A pump's pressure is set by this spool, which slides 2 mm in an 8 mm H5 bore: a 2 mm pin pushes one end with up to 85 N from the outlet pressure, plus 75 N from a solenoid, against a spring of 9.5 mm outside and 6.9 mm inside diameter. From the shoulder where the spool rests at the spring end, 3 mm ports cross the bore at 6 mm (servo line), 15 mm (the line to be switched) and 24 mm (outlet, 270 bar), and the pin meets the spool at 38 mm. On the spring's side of the shoulder the room is 13 mm wide, and the rim of a cap, 10 mm inside, stands 4 mm from the shoulder and ends the travel. At rest the switched line must drain to the spring's room, and past half travel toward the spring it must join the outlet; the servo line needs a constant small bleed, and oil leaking to the pin's end a damped way out. Yearly need: 1,500.

Leakage would shift the pressure setting, so the lands are ground to 7.992 mm h5, for 8 to 20 µm of play. The spool is turned from 31CrMoV9 and hardened before grinding.

The metering land is 3 mm long, as wide as the port. At rest it leaves 1 mm open to the drain side, at half travel it just covers the port, and at full travel it opens 1 mm to the outlet.

A 3.5 mm hollow, open at the spring end, is the drain. Three cross holes reach it: 1.8 mm vents the switched line, 0.5 mm bleeds the servo line, and 1 mm damps the pin's end and lets leakage out.

The metering and rear lands have a groove round their middle, which evens out the pressure so that it can't push the spool against the bore. A 12 mm collar rests on the shoulder, and a 5.8 mm spigot centres the spring.

CAD program (CadQuery, mm):

```python
"""Control spool. Z runs from the spring toward the pin; the shoulder on which the collar rests is at Z = 100."""

import math
import cadquery as cq

POINT = 140  # drill point
VALVE_FRONT = 83
SERVO_Z, LINK_Z, FEED_Z = 106, 115, 124  # ports across the bore: servo line, switched line, outlet
SPOOL_D = 8
GROOVE_D = 6
SPOOL_PLAY = 0.008
COLLAR_D = 12
COLLAR_T = 2
SPIGOT_D = 5.8
CAP_TAP = (13, 17, 14, 8.5)


def turned(outline):
    return cq.Workplane("XZ").polyline(outline).close().revolve(360, (0, 0, 0), (0, 1, 0))


CONTROL_FLOOR = VALVE_FRONT + CAP_TAP[1]


def spool_outline(floor, lands):
    """From the spring's spigot over the collar, which rests on the floor, and the lands (from, to)."""
    back, r = floor - COLLAR_T, (SPOOL_D - SPOOL_PLAY) / 2
    outline = [(SPIGOT_D / 2, back - 2), (SPIGOT_D / 2, back), (COLLAR_D / 2, back), (COLLAR_D / 2, floor), (GROOVE_D / 2, floor)]
    for start, stop in lands:
        outline += [(GROOVE_D / 2, start), (r, start), (r, stop), (GROOVE_D / 2, stop)]
    return outline


def grooved(start, stop):
    """A land in two halves: the groove leads oil all round, so that it can't push the spool against its bore."""
    middle, half = (start + stop) / 2, 0.5
    return [(start, middle - half), (middle + half, stop)]


CONTROL_LANDS = [(CONTROL_FLOOR + 1.5, SERVO_Z - 0.5), (SERVO_Z + 2.5, LINK_Z - 2.5), *grooved(LINK_Z - 0.5, LINK_Z + 2.5), *grooved(FEED_Z + 2.5, FEED_Z + 9.5)]
CONTROL_TIP = 138
CONTROL_SPOOL = [*spool_outline(CONTROL_FLOOR, CONTROL_LANDS), (GROOVE_D / 2, CONTROL_TIP)]
CONTROL_HOLLOW = (3.5, 39.5)
CONTROL_HOLES = [(0.5, SERVO_Z + 1), (1.8, LINK_Z - 1.5), (1, CONTROL_TIP - 3.2)]  # bleed orifice of the servo, vent, damping orifice

back = CONTROL_SPOOL[0][1]
spool = turned([(0, back), *CONTROL_SPOOL, (0, CONTROL_TIP)])

d, depth = CONTROL_HOLLOW
tip = d / 2 / math.tan(math.radians(POINT / 2))
spool = spool.cut(turned([(0, back), (d / 2, back), (d / 2, back + depth), (0, back + depth + tip)]))

for d, z in CONTROL_HOLES:
    # from the hollow out through the +Y side only
    spool = spool.cut(cq.Workplane("XZ", origin=(0, 0, z)).circle(d / 2).extrude(-SPOOL_D))

result = spool
```
